Chains stretch as they run in. In a hip drive, the axle of one chain idler must therefore also tension them.

- The idler turns on two plain bushes of 10 mm bore, each 12 mm long, centred 11 mm to either side of the middle.
- The axle is held in two aluminium plates, 36 mm apart and 4 mm thick, with holes of 7 mm in line.
- Two chains turn back over the idler, each pulling with 1.27 kN on both of its runs: 5.1 kN in all.
- At least 4 mm of chain must be taken up, in both chains alike.
- A lever, 4 mm thick, lies on the outside of one plate and turns the axle by 50 degrees to each side of its middle setting. Its hole is 7.2 mm round with two flats 5.2 mm apart, which run square to the chains at the middle setting.
- Quantity: 200 a year.

The axle is an eccentric: its body carries the idler, and its two journals lie 1.4 mm off centre in the plates. Turning it by 50 degrees each way moves the idler by 2 x 1.4 x sin 50 = 2.1 mm. Each chain turns back there, so it gives up twice that, 4.3 mm.

The offset has a limit too. At 1.4 mm the 7 mm journals still lie within the 10 mm body. So the piece starts as sawn bright bar of 42CrMo4, is ground to 9.95 mm for the bushes, and then has journals and flats milled.

Each half carries 2.54 kN. Between bush and plate the lever is 9 mm, which bends the body to 22,900 / 97 = 236 MPa; this steel bears that well.

The body's shoulders keep it between the plates. A body of 36 mm would fill their gap, with no play to turn in: any excess length would jam it or hold the plates apart. So it stops 0.1 mm short of each plate, and is 35.8 mm long, within 0.1 mm either way. One journal goes on as two flats, 4.96 mm apart, which end flush with the lever.

CAD program (CadQuery, mm):

```python
"""Tensioner axle. Its journals lie off centre: turning it moves the idler, and takes up 4.3 mm of each chain."""

import cadquery as cq

CASE_IN = 18
CASE_OUT = 22
AXLE_D = 10
AXLE_JOURNAL = 7
ECCENTRIC = 1.4
SECTOR_T = 4
SECTOR_FLATS = 5

play = -0.04
r, end = AXLE_D / 2 - 0.025, CASE_IN - 0.1  # end play, so that it turns freely between the plates

axle = cq.Workplane("XY").circle(r).extrude(end, both=True)

journals = (
    cq.Workplane("XY", origin=(ECCENTRIC, 0, -CASE_OUT))
    .circle((AXLE_JOURNAL + play) / 2)
    .extrude(2 * CASE_OUT + SECTOR_T)
)

tensioner_flats = (
    cq.Workplane("XY", origin=(ECCENTRIC, 0, CASE_OUT - 0.2))
    .pushPoints([(0, side * (SECTOR_FLATS + play + AXLE_D) / 2) for side in (-1, 1)])
    .rect(AXLE_D, AXLE_D)
    .extrude(SECTOR_T + 1)
)

result = axle.union(journals).cut(tensioner_flats)
```
